This part carries torque down the inside of a robot's forearm, from one gear hub to another. One per robot, 500 a year.

Both hubs have the same splined bore: eight straight teeth, 5.98 mm wide, between 26 mm at their tips and 30.9 mm at their roots. Measured from the start of the rear spline, that spline runs from 0 to 40 mm. At the front a plain 30 mm bore runs from 744 to 771 mm, and the spline from there to 817. The front hub holds the part fast with a set screw in the plain bore. At the rear it must float by 2 mm.

The torque is 13 N m steady and 36 N m peak, at up to 2,450 rpm. A second shaft turns inside, with a bush of 20.6 mm on it. At the rear the part passes through a fixed hole of 35 mm.

A shaft has to run inside this one, so it is a tube: 29.94 mm outside to slide into the hubs, and 21 mm inside to clear the bush. Drawn S355 tube comes close to that. I saw it to 796 mm, mill the splines and grind the outside.

Each end has eight grooves, 6 mm wide, 2.5 deep and 40 long. An end mill cuts them, so they finish round and need no special cutter. Under the grooves the wall is 2 mm, the weakest section. At 36 N m it sees 23 MPa in shear. With 30 mm engaged at the front, and three quarters of the flanks bearing, they see about 7 MPa.

A long tube can also whip. Held only at its ends, this one would first do so near 7,000 rpm, almost three times its top speed, so it needs no bearing in the middle.

Both ends are alike, so it can't be fitted the wrong way round. Chamfers of 0.45 mm help it into the hubs.

The part in build123d (millimetres):

```python
"""Bend tube, along z from its rear end, which stands 5 mm inside the start of the rear hub's spline."""

import math
from collections import namedtuple
from build123d import *

X, Y, Z = Vector(1, 0, 0), Vector(0, 1, 0), Vector(0, 0, 1)
Key = namedtuple("Key", "width height sunk length")
Spline = namedtuple("Spline", "outside bore groove depth")
PLAY = 0.06  # off the diameter of a pilot or a running shaft
SHIM = 0.5  # a ring behind one bevel of each pair, chosen at assembly to set the backlash
SHAFT_SPLINE, TUBE_SPLINE, BEVEL_SPLINE = Spline(16, 13, 3, 1.8), Spline(30, 26, 6, 2.5), Spline(14, 12, 3, 1.3)  # straight grooves that an end mill cuts
SPLINE_GROOVES = 8
PILOT_LENGTH = 6  # of plain bore that centres a splined bevel
BEND_TUBE, BEND_TUBE_SPAN = (30, 21), (314, 1110)  # diameters, and the ends' places from the elbow's axis; fast in the front hub, it floats 2 mm in the rear one
TWIST_SHAFT_SPAN = (270, 1185)
SPLINE_LENGTH, SHAFT_CHAMFER = 40, 0.45  # at either end of both shafts
INCLINE, INCLINE_Y = 45, -148  # the inclined shaft's angle, and where it meets the bend axis
INCLINE_X = -INCLINE_Y / math.tan(math.radians(INCLINE))
INCLINE_LENGTH = math.hypot(INCLINE_X, INCLINE_Y)
CROSS_BEVEL_END = 60
BEVEL_STUB = 22


def facing(origin, way, x=None):
    """A place whose z points along way."""
    return Location(Plane(origin, x_dir=x or (Y if abs(way.X) > 0.99 else X), z_dir=way))


def point(place, *at):
    return (place * Pos(Vector(*at))).position


def direction(place, way):
    return point(place, way) - place.position


def circle(place, diameter, count, start=0):
    return [place * Rot(0, 0, start + 360 * k / count) * Pos(diameter / 2, 0) for k in range(count)]


CUT = Mode.SUBTRACT


def sketch(outline, place=Pos()):
    """A circle of that diameter, or an outline with its radii and chamfers."""
    with BuildSketch(Plane(place)) as drawn:
        if not isinstance(outline, list):
            Circle(outline / 2)
        else:
            clockwise = sum(a[0] * b[1] - a[1] * b[0] for a, b in zip(outline, outline[1:] + outline[:1])) < 0
            Polygon(*[corner[:2] for corner in outline[::-1 if clockwise else 1]], align=None)
            for u, v, size in [corner for corner in outline if corner[2:] and corner[2]]:
                corner = drawn.vertices().sort_by_distance((u, v, 0))[0]
                fillet(corner, size) if size > 0 else chamfer(corner, -size)
    return drawn.sketch


def spun(profile, place=Pos(), mode=Mode.ADD):
    """Revolves a profile about the place's z."""
    half = sketch([(d / 2, *rest) for d, *rest in profile], place * Rot(90, 0, 0))
    revolve(half, Axis(place.position, direction(place, Z)), mode=mode)


def ring(inner, outer, start, end, place=Pos(), mode=Mode.ADD, edge=0):
    spun([(inner, start, -edge * bool(inner)), (outer, start, -edge), (outer, end, -edge), (inner, end, -edge * bool(inner))], place, mode)


def key_place(shaft, key, middle):
    """The floor of a key's pocket in a shaft along z."""
    return facing((shaft / 2 - key.sunk, 0, middle), X, Z)


def key_shape(key, place=Pos(), mode=Mode.ADD):
    with BuildSketch(Plane(place)) as slot:
        SlotOverall(key.length, key.width)
    extrude(slot.sketch, key.height, mode=mode)


def spline_groove(spline, end, length):
    """The first groove of a shaft along z, as a key's pocket and its place; it runs from an end by a length, up or down."""
    way = math.copysign(1, length)
    pocket = Key(spline.groove, spline.depth + 1, spline.depth, abs(length) + spline.groove)
    return pocket, key_place(spline.outside, pocket, end + (length - way * spline.groove) / 2)


def spline_shaft(spline, *runs):
    for run in runs:
        pocket, place = spline_groove(spline, *run)
        for turn in circle(Pos(), 0, SPLINE_GROOVES):
            key_shape(pocket, turn * place, CUT)


CROSS_SHOULDER, INCLINE_SHOULDER = -INCLINE_Y - CROSS_BEVEL_END - SHIM, INCLINE_LENGTH - CROSS_BEVEL_END
TUBE_LENGTH, SHAFT_LENGTH = BEND_TUBE_SPAN[1] - BEND_TUBE_SPAN[0], TWIST_SHAFT_SPAN[1] - TWIST_SHAFT_SPAN[0]
STUB_PLAIN = PILOT_LENGTH - 2  # next to a stub's shoulder
SPLINED_SHAFTS = {"Bend tube": (TUBE_SPLINE, (0, SPLINE_LENGTH), (TUBE_LENGTH, -SPLINE_LENGTH)),  # each run is an end and a length
                  "Twist shaft": (SHAFT_SPLINE, (0, SPLINE_LENGTH), (SHAFT_LENGTH, -SPLINE_LENGTH)),
                  "Cross shaft": (BEVEL_SPLINE, (CROSS_SHOULDER + BEVEL_STUB, STUB_PLAIN - BEVEL_STUB)),
                  "Inclined shaft": (BEVEL_SPLINE, (INCLINE_SHOULDER + BEVEL_STUB, STUB_PLAIN - BEVEL_STUB))}

with BuildPart() as tube:
    ring(BEND_TUBE[1], BEND_TUBE[0] - PLAY, 0, TUBE_LENGTH)
    chamfer(tube.edges().filter_by(GeomType.CIRCLE).group_by(SortBy.RADIUS)[-1], SHAFT_CHAMFER)
    spline_shaft(*SPLINED_SHAFTS["Bend tube"])

result = tube.part
```
